This piece carries the spindle of a thumb-turned latch through a door panel. Heights and depths are from the panel's front skin.

- Panel: 19 mm thick. Its hole is 19.3 mm round with two flats 16.3 mm apart, turned 45 degrees from upright. The housing must not spin in it.
- Spindle: 12.75 mm, with an O-ring near its rear that enters from the front. Its shoulder is 26.9 mm back.
- Knob: a 21 mm dome, its underside 4.6 mm up. Under it goes a wave washer, 18.8 mm outside and 2.1 mm free height, 28 N/mm, which should press with 12 to 21 N.
- On the shoulder turns a 2 mm stop washer, 18 mm across. Outside 6.7 mm radius it has two notches, each a quarter turn plus 4 mm wide. Stop it at both ends against 1 N·m.
- The latch's cam tilts the spindle with 7 N·m.
- Rain and road spray; 20,000 a year.

Head, body and stops come in one zinc die casting. The bore is then reamed, the thread cut and the whole chromed against weather.

The body is 19 mm with flats 16 mm apart, so the panel's hole holds it. It ends 26.8 mm back, just short of the spindle's shoulder. A plain 17.6 mm nose starts a nut on the M19 × 1 thread. The 13 mm bore supports the spindle over nearly the whole length, and a cone at its mouth eases the O-ring in.

The collar is 22 mm across and 4.5 mm high. Its seat is 19.4 mm wide and 1.4 mm deep, which leaves the wave washer about 1.5 mm: (2.1 − 1.5) × 28 = 17 N.

Two lugs on the rear face, 4 mm wide and 1.7 mm high, stand in the stop washer's notches. At 1 N·m each takes 64 N, or 11 MPa in shear. They end 0.4 mm short of the cam behind.

The part in FreeCAD (millimetres):

```python
"""Thumb housing."""

import math

import FreeCAD as App
import Part
from FreeCAD import Vector

BODY_D = 19
BODY_FLATS = 16
FLATS_ANGLE = 45  # from upright, as in the panel's hole
BORE = 13
NOSE_D, NOSE_L = 17.6, 2.5  # plain end of the body, which starts the nut
LEAD_IN = 0.3
DRAFT = 0.6
LUG_W, LUG_H, LUG_IN, LUG_OUT = 4, 1.7, 7.1, 8.5  # two stop lugs
PULL_T = 2
LOCK_L, END_PLAY = 28.6, 0.3  # the door's keyed lock, a standard 1 1/8 in body on a finger pull PULL_T thick; its cam is level with this latch's
COLLAR_D = 22
COLLAR_H = 4.5
SEAT_D, SEAT_DEPTH = 19.4, 1.4  # the wave washer's seat in the collar; the knob's dome lands on the rim long before the washer is flat
KNOB_PLAY = 0.1
THUMB_L = LOCK_L + END_PLAY - PULL_T - KNOB_PLAY


def body_flats(length):
    top = BODY_FLATS / 2
    bottom = top - length * math.tan(math.radians(DRAFT))
    outline = Part.makePolygon([
        Vector(-top, -BODY_D, 0),
        Vector(top, -BODY_D, 0),
        Vector(bottom, -BODY_D, -length),
        Vector(-bottom, -BODY_D, -length),
        Vector(-top, -BODY_D, 0),
    ])
    flats = Part.Face(outline).extrude(Vector(0, 2 * BODY_D, 0))
    return flats.rotated(Vector(0, 0, 0), Vector(0, 0, 1), FLATS_ANGLE)


def latch_body(length):
    """The threaded double-D body, with the stop lugs on its rear face."""
    lugs = [
        Part.makeBox(LUG_W, LUG_OUT - LUG_IN, LUG_H, Vector(-LUG_W / 2, y, -length - LUG_H))
        for y in (LUG_IN, -LUG_OUT)
    ]
    thread = Part.makeCylinder(BODY_D / 2, length - NOSE_L, Vector(0, 0, NOSE_L - length))
    nose = Part.makeCylinder(NOSE_D / 2, length, Vector(0, 0, -length))
    return thread.fuse(nose).common(body_flats(length)).multiFuse(lugs)


def lead_in(top):
    """The cone at the bore's mouth that eases the O-ring in."""
    height = 4 * LEAD_IN
    return Part.makeCone(
        BORE / 2 - LEAD_IN, BORE / 2 + LEAD_IN, height, Vector(0, 0, top - height)
    )


head_d = COLLAR_D
head_h = COLLAR_H
head_round = 0.5
length = THUMB_L
recess_d = SEAT_D
recess_z = COLLAR_H - SEAT_DEPTH

head = Part.makeCone(
    head_d / 2, head_d / 2 - head_h * math.tan(math.radians(DRAFT)), head_h
)
top_edges = [edge for edge in head.Edges if edge.BoundBox.ZMin > head_h / 2]
head = head.makeFillet(head_round, top_edges)

bore = Part.makeCylinder(BORE / 2, length + head_h, Vector(0, 0, -length))
recess = Part.makeCylinder(recess_d / 2, head_h - recess_z, Vector(0, 0, recess_z))

result = (
    head.fuse(latch_body(length))
    .cut(bore)
    .cut(recess)
    .cut(lead_in(recess_z))
    .removeSplitter()
)
Part.show(result)
```
